We need the output shaft of a stairlift's travel drive. It joins a worm reducer to a pinion that climbs a rack. Measure from the pinion-side end of the reducer's hollow output, positive toward the pinion. The reducer's case stands 3 mm past that end.

- Reducer: hollow output, 25 mm bore with an 8 mm keyway, from -100 to 0.
- Ball bearing 6005, 25 mm bore, from 56 to 68. Its housing leaves 42 mm diameter between reducer and bearing.
- Pinion: 25 mm bore with an 8 mm keyway, from 68 to 90. The rack pushes at 81.5 and at 40 mm radius.

The rack force is 2.5 kN, 3.25 kN at peak, so the shaft carries up to 130 N m at 24 rpm. Reducer, bearing and pinion must all be held endways, and both ends can be reached with a tool. It runs indoors inside a closed case. 300 a year.

Both bores and the bearing ask for 25 mm, so that is the diameter at each end. Between reducer and bearing I leave a 30 mm collar, 56 mm long. Its shoulders locate the reducer on one side and the bearing on the other.

The shaft stops 1 mm short of the hollow output's far face and 0.5 mm short of the pinion's. Washers on M8 screws, tapped into both ends, can then clamp the parts against the collar.

At the bearing the overhung pinion bends the shaft to about 44 MPa, and the torque adds 42 MPa of shear. The tighter spot is the pinion's key: there is room for only 20 mm of it, and at peak its flank sees about 220 MPa. This calls for C45, not mild steel. That keyseat runs out at the shaft's end; the reducer's is 50 mm long and closed. The shaft is turned from bright bar, then keyseated.

CAD program (build123d, mm):

```python
"""Drive shaft. Z runs from its reducer end toward the pinion; the brief's zero lies at Z = 99."""

from build123d import *

GEAR_BACK = 3
BACK = 84
SHAFT_D = 25
SHAFT_FRONT = 186
BEARING_Y = -31
SHAFT_KEYS = [(50, 50), (SHAFT_FRONT + GEAR_BACK - 5.2, 30)]  # keyseats: place along the shaft, length; the pinion's runs out at the end
DOWNWARD = (Align.CENTER, Align.CENTER, Align.MAX)
COARSE = {3: 0.5, 4: 0.7, 5: 0.8, 6: 1, 8: 1.25, 10: 1.5, 12: 1.75, 16: 2}
X = Vector(1, 0, 0)
Z = Vector(0, 0, 1)


def seat(at, z, x=None):
    """A place with its origin at a point and its Z along a direction."""
    return Location(Plane(at, x_dir=x, z_dir=z))


def outline(*corners):
    """A polygon; a third number rounds that corner, or chamfers it if it is negative."""
    with BuildSketch() as sketch:
        Polygon(*[c[:2] for c in corners], align=None)
        for x, y, size in (c for c in corners if len(c) > 2):
            corner = sketch.vertices().sort_by_distance((x, y, 0))[0]
            fillet(corner, size) if size > 0 else chamfer(corner, -size)
    return sketch.sketch


def turned(*corners):
    """Half the section of a round piece, as radius and height."""
    return Plane.XZ * outline(*corners)


def drill(places, d, depth, head=0):
    """Holes down from the places, with a 90 degree countersink if a head is given."""
    with Locations(*places):
        Cylinder(d / 2, depth, align=DOWNWARD, mode=Mode.SUBTRACT)
        if head:
            Cone(d / 2, head / 2, (head - d) / 2, align=DOWNWARD, mode=Mode.SUBTRACT)


def tap(places, d, depth):
    """Blind tapped holes, with their core hole three pitches deeper."""
    drill(places, d, depth)
    drill(places, round(d - COARSE[d] + 0.01, 1), depth + 3 * COARSE[d])


def keyway(place, length, width, depth):
    """A keyseat with round ends, sunk from a place on a shaft."""
    with BuildSketch(Plane(place)) as slot:
        SlotOverall(length, width)
    extrude(slot.sketch, -depth, mode=Mode.SUBTRACT)


r, collar, end = SHAFT_D / 2, SHAFT_FRONT - BACK - 3, SHAFT_FRONT + GEAR_BACK - 0.5
with BuildPart() as shaft:
    revolve(turned((0, 0), (r - 0.02, 0, -1), (r - 0.02, collar), (15, collar, -0.5), (15, SHAFT_FRONT + BEARING_Y, -0.5), (r, SHAFT_FRONT + BEARING_Y), (r, end, -0.8), (0, end)), Axis.Z)
    for z, length in SHAFT_KEYS:
        keyway(seat((r, 0, z), X, Z), length, 8, 4)
    tap([Rot(180, 0, 0), Pos(0, 0, end)], 8, 17)

result = shaft.part
```
